- Purpose: on a robot joint's circuit board, hold the small bearing that centres the turning cable tube, and guide the wires that leave the tube.
- Datum: the board's top face, z = 0, on the joint axis.
- Board: 1.6 mm thick, 21 mm centre hole, two 1.6 mm holes at 14.7 mm radius, at 50° and 130°. The bush is glued to its top face.
- Bearing: 27 mm outside, 4 mm wide, at z = 0.5 to 4.5, bonded in.
- Cable tube: 20 mm outside, 18 mm bore, ends at z = 4.5. It turns 360° each way and must not touch; allow 1 mm for its end.
- Wires: a bundle of up to 5.4 mm with thin PTFE insulation, bending away sideways and twisting at every move.
- Forces are a few newtons.
- Yearly need: 9,000.

A light, smooth part with locating pegs, 9,000 times a year, suits injection moulding. PA6 is tough and kind to the insulation.

The bearing's seat is 27.08 mm across, leaving 0.04 mm a side for adhesive, with a small lead-in. A shoulder at z = 4.5 sets the bearing's height. Above it a space 25.5 mm across runs to z = 6, so the tube's end has 1.5 mm of room.

The roof ends at z = 7.9. Its 18 mm mouth matches the tube, and a 1.5 mm radius rounds the edge over which the wires bend. The wall round the bearing is 2.4 mm, with slight draft outside.

Two pegs of 1.52 mm drop into the board's holes and fix the bush sideways and in turn. They are 1.4 mm long and stay inside the board's thickness. Adhesive under the bush's rim holds it down.

The model, in CadQuery:

```python
"""Large board bush."""

import math
import cadquery as cq

BOND = 0.04
TUBE_END_ROOM = 1.5
BOARD = 1.6
TUBE_BEARING = 4
BUSH_WALL = 2.4
BUSH_GAP = 0.5
BUSH_PEG_D = 1.6
BUSH_PEG_ANGLES = (50, 130)
tube = (18, 22, 20)
tube_bearing = 27


def bush_peg_places():
    radius = (tube_bearing + BUSH_WALL) / 2
    return [(radius * math.cos(math.radians(a)), radius * math.sin(math.radians(a))) for a in BUSH_PEG_ANGLES]


def board_bush():
    """The bush holds the bearing between the cable tube and the board, and leads the twisting wires over a round edge."""
    bore, seat, shoulder, peg = tube[0] / 2, tube_bearing / 2 + BOND, BUSH_GAP + TUBE_BEARING, BUSH_PEG_D / 2 - BOND
    roof, top = shoulder + TUBE_END_ROOM, shoulder + TUBE_END_ROOM + BUSH_WALL - BUSH_GAP
    pegs = (
        cq.Workplane("XY")
        .pushPoints(bush_peg_places())
        .circle(peg)
        .extrude(0.2 - BOARD)
        .faces("<Z").edges().chamfer(0.3)
    )
    bush = (
        cq.Workplane("XZ")
        .polyline([
            (seat + 0.3, 0), (seat + BUSH_WALL, 0), (seat + BUSH_WALL - 0.2, top),
            (bore + 0.05, top), (bore, roof), (seat - 0.8, roof),
            (seat - 0.8, shoulder), (seat, shoulder), (seat, 0.3),
        ])
        .close()
        .revolve(360, (0, 0), (0, 1))
    )
    bush = bush.faces(">Z").edges(cq.selectors.RadiusNthSelector(-1)).fillet(2)
    bush = bush.faces(">Z").edges(cq.selectors.RadiusNthSelector(0)).fillet(1.5)
    return bush.union(pegs)


result = board_bush()
```
